Needed, 200 a year: the pinion shaft that tilts a robot's wrist.

It drives a coned face wheel of 31 teeth at 15.5:1, right-handed, with its axis 20 mm off the wheel's. Measured along the pinion from the wheel's axis, the mesh lies between 27 and 46 mm, centred on a pitch radius of 6.6 at 37 mm. The wheel's flanks are cut at 30°.

A needle bearing for 20 mm sits from 70 to 86; its races are two bought rings, 17 × 20 × 20 mm. A shim and a double-row bearing, bore 15 and 19 wide, follow from 108.7 to 128.2. A spur gear, bore 15 with a 5 mm key, then reaches to 160.2 and is held by an M6 screw.

The shaft must go in from the spur gear's end, through the needle bearing. Peak torque at the wheel is 100 N m, about 5 kN of thrust along the pinion, in oil. We can't grind threads or teeth.

Everything at the front must pass a 20 mm needle bearing, and that sets the thread's size. Two starts give the ratio with 31 teeth. The thread tapers by 12° a side and is 19.3 mm across at its thick end, so it just slips through. The taper also lets the shim at the shaft's shoulder set the play.

Behind the thread the shaft narrows to 14 mm, rises to a 19.9 mm collar, and steps down to 17 for the two race rings. The second ring stands 1 mm past its seat and so forms the shoulder for shim and fixed bearing, which takes the thrust. The 15 mm end carries that bearing and the keyed gear, and has an M6 thread.

A quench would distort a thread that can't be ground. The shaft is turned from steel supplied at 450 HB and the thread chased to size flank by flank. Journals are ground, and a thin layer of hard chrome on the thread resists scuffing.

The part in build123d (millimetres):

```python
"""Tilt hypoid pinion."""

import math
from collections import namedtuple
from build123d import *

X = Vector(1, 0, 0)
Z = Vector(0, 0, 1)
PITCH = {3: 0.5, 4: 0.7, 5: 0.8, 6: 1, 8: 1.25, 10: 1.5, 12: 1.75}
LEAD_IN = 0.5
SNUG = 0.01
TIGHT = 0.02
SHIM = 0.5
Cut = namedtuple("Cut", "kind spots out d depth pitch", defaults=[None])
Gear = namedtuple("Gear", "module teeth shift start end thinning")


def polar(r, angle, centre=(0, 0)):
    return centre[0] + r * math.cos(math.radians(angle)), centre[1] + r * math.sin(math.radians(angle))


def steps(start, *lengths):
    """Points (radius, z) of a stepped round: each (diameter, z) runs on from the one before."""
    ends = [start, *(z for _, z in lengths)]
    return [point for (d, z), before in zip(lengths, ends) for point in ((d / 2, before), (d / 2, z))]


def centres(a, b):
    return a.module * (a.teeth + b.teeth) / 2


FINE = 0.03
TUBE_GEAR = Gear(1.5, 31, 0, 0, 11, FINE)
SIDE_GEAR_5 = Gear(1.5, 31, 0, 21, 32, FINE)
FORK_FLOOR_X = -128
PINION_BEARING = (15, 42, 19)
WORM_STARTS, WHEEL_TEETH, HYPOID_OFFSET, FLANK_ANGLE = 2, 31, 20, 30
WORM_TIP, WORM_MID, WORM_HEEL, WORM_R, WORM_TAPER = 27, 37, 46, 6.6, 12  # the thread's ends and middle, from the wheel's axis; its pitch cone there
WORM_TOOTH, ADDENDUM, DEDENDUM = 2.05, 1.15, 1.4
HYPOID_RATIO, WORM_Y = WHEEL_TEETH / WORM_STARTS, math.sqrt(centres(TUBE_GEAR, SIDE_GEAR_5) ** 2 - HYPOID_OFFSET ** 2)
WORM_FACES = Cut("face", [(FORK_FLOOR_X, y, -HYPOID_OFFSET) for y in (WORM_Y, -WORM_Y)], -X, 50, 4)
WORM_SEATS = Cut("seat", WORM_FACES.spots, -X, PINION_BEARING[1] - TIGHT, PINION_BEARING[2] - 0.2)  # the fixed bearing's seat in the housing, 0.2 shallow, so that the outer ring stands proud and can be clamped


def corners(points):
    """Each corner (x, y) or (x, y, radius) of a closed outline as (start, middle, end, centre) of its arc."""
    found = []
    for a, b, c in zip(points[-1:] + points[:-1], points, points[1:] + points[:1]):
        at, r = Vector(b[:2]), abs(b[2]) if len(b) > 2 else 0
        if not r:
            found.append((at, at, at, None))
            continue
        u, v = (Vector(a[:2]) - at).normalized(), (Vector(c[:2]) - at).normalized()
        half, inward = math.acos(u.dot(v)) / 2, (u + v).normalized()
        centre = at + inward * (r / math.sin(half))
        found.append((at + u * (r / math.tan(half)), centre - inward * r, at + v * (r / math.tan(half)), centre))
    return found


def outline(points):
    """The face inside an outline of lines and rounded corners."""
    turns, edges = corners(points), []
    for (start, middle, end, centre), following in zip(turns, turns[1:] + turns[:1]):
        if centre is not None:
            edges.append(Edge.make_three_point_arc(start, middle, end))
        edges.append(Edge.make_line(end, following[0]))
    return Face(Wire(edges))


def spun(points, place=Location()):
    """The solid of revolution of an outline (radius, z) about the place's z."""
    return Solid.revolve(Plane.XZ * outline(points), 360, Axis.Z).transform_shape(Plane(place).reverse_transform)


def turned(outer, inner=None, edge=LEAD_IN):
    """The closed outline of a turned piece, from its outside and its bore (both with z rising); square outer corners are chamfered."""
    points, found = outer + (inner[::-1] if inner else [(0, outer[-1][1]), (0, outer[0][1])]), []
    for a, b, c in zip(points[-1:] + points[:-1], points, points[1:] + points[:1]):
        u, v = Vector(a[:2]) - Vector(b[:2]), Vector(c[:2]) - Vector(b[:2])
        if b[0] and len(b) == 2 and u.cross(v).Z < 0 and abs(u.dot(v)) < 1e-6 and min(u.length, v.length) > 1.9 * edge:
            found += [(b[0] + edge * w.X, b[1] + edge * w.Y) for w in (u.normalized(), v.normalized())]
        else:
            found.append(b)
    return found


def cutter(cut):
    """The outline (radius, z) of what one machined feature takes away."""
    r, depth, point = cut.d / 2, cut.depth, math.tan(math.radians(20))
    core = r - (cut.pitch or PITCH.get(cut.d, 0)) / 2
    under = depth + 6 * (r - core)
    return {"face": [(0, depth), (r, depth), (r, 0), (0, 0)],
            "seat": [(0, 0), (r + LEAD_IN, 0), (r, -LEAD_IN), (r, -depth), (0, -depth)],
            "blind": [(0, 0), (r, 0), (r, -depth), (0, -depth - 0.6 * r)],
            "pin": [(0, 0), (r, 0), (r, -depth), (r - 0.25, -depth), (0, -depth - 0.6 * (r - 0.25))],
            "sink": [(0, 0), (2.04 * r, 0), (r, -1.04 * r), (r, -depth), (0, -depth)],
            "ream": [(0, 0), (r, 0), (r, -depth), (r - 0.1, -depth), (r - 0.1, -depth - 1), (0, -depth - 1 - r * point)],
            "tap": [(0, 0), (r, 0), (r, -depth), (core, -depth), (core, -under), (0, -under - core * point)],
            }.get(cut.kind, [(0, 0), (r, 0), (r, -depth), (0, -depth)])


def machine(*cuts):
    """Takes machined features out of the part being built."""
    if cuts:
        add([spun(cutter(cut), Plane(spot, z_dir=cut.out).location) for cut in cuts for spot in cut.spots], mode=Mode.SUBTRACT, clean=False)


def take(*solids):
    for solid in solids:
        add(solid, mode=Mode.SUBTRACT, clean=False)


def key_size(shaft):
    """DIN 6885: width, height, depth in the shaft."""
    return (8, 7, 4) if shaft > 22 else (5, 5, 3)


def shaft_keyway(shaft, z, length):
    width, _, sunk = key_size(shaft)
    with BuildSketch(Plane.YZ.offset(shaft / 2 - sunk)) as slot:
        with Locations((0, z)):
            SlotOverall(length, width - TIGHT, rotation=90)  # DIN 6885, P9: it grips the key
    extrude(slot.sketch, sunk, mode=Mode.SUBTRACT)


WORM_KEY = (15, 144, 20)
FLANK_SLOPE = math.tan(math.radians(FLANK_ANGLE))


def pitch_cone(z):
    return WORM_R + (z - WORM_MID) * math.tan(math.radians(WORM_TAPER))


def flank_rise(side):
    """The lead for each radian of the thread's flank toward the shank (1) or the tip (-1)."""
    return HYPOID_OFFSET / (HYPOID_RATIO - side / FLANK_SLOPE)


def thread_flank(side, r, angle):
    """Where along the pinion a flank lies, at a radius and an angle in radians."""
    rise = flank_rise(side)
    here, pitch = (math.acos(min(rise / FLANK_SLOPE / radius, 1)) for radius in (r, WORM_R))
    return WORM_MID + rise * angle + side * (WORM_TOOTH / 2 - rise * (math.tan(here) - here - math.tan(pitch) + pitch))


WORM_LEAD = math.pi * (flank_rise(1) + flank_rise(-1))
WORM_SHOULDER = -FORK_FLOOR_X - WORM_SEATS.depth - SHIM
SIDE_GEAR_AT = WORM_SHOULDER + SHIM + PINION_BEARING[2]
WORM_TAIL = SIDE_GEAR_AT + SIDE_GEAR_5.end - 0.5
WORM_RACE = 17, 20, 20  # two hardened rings on the shank: the needles run on the first, and the second is the fixed bearing's shoulder
WORM_COLLAR = WORM_SHOULDER - 2 * WORM_RACE[2]
WORM_SHANK = (14, WORM_HEEL + 14), (19.9, WORM_COLLAR), (WORM_RACE[0] + SNUG, WORM_SHOULDER - 1), (15, WORM_TAIL)
WORM_NOSE = [(4.5, WORM_TIP), *((pitch_cone(z) + ADDENDUM, z) for z in (WORM_TIP + 1, WORM_HEEL))]
WORM_BLANK = turned(WORM_NOSE + steps(WORM_HEEL + 2.5, *WORM_SHANK))
WORM_END = Cut("tap", [(0, 0, WORM_TAIL)], Z, 6, 13)
hand = 1

sections = []
for k in range(-42, 31):  # sections of the groove, 15 degrees apart
    angle, middle = k * math.pi / 12, WORM_MID + WORM_LEAD * (k / 24 + 0.5 / WORM_STARTS)
    root = max(pitch_cone(middle) - DEDENDUM, 2.6)
    near, far = ([Vector(*polar(r, hand * math.degrees(angle)), thread_flank(side, r, angle + ahead)) for r in (root, root + 1.2, root + 3.2)]
                 for side, ahead in ((1, 0), (-1, 2 * math.pi / WORM_STARTS)))
    sections.append(Wire([Edge.make_three_point_arc(*near), Edge.make_line(near[2], far[2]), Edge.make_three_point_arc(*far[::-1]), Edge.make_line(far[0], near[0])]))
half_turns = [Solid.make_loft(sections[k:k + 13]) for k in range(0, len(sections) - 1, 12)]
with BuildPart() as pinion:
    revolve(Plane.XZ * outline(WORM_BLANK), Axis.Z)
    take(*[Rot(0, 0, 360 * k / WORM_STARTS) * groove for k in range(WORM_STARTS) for groove in half_turns])
    shaft_keyway(*WORM_KEY)
    machine(WORM_END)

result = pinion.part
```
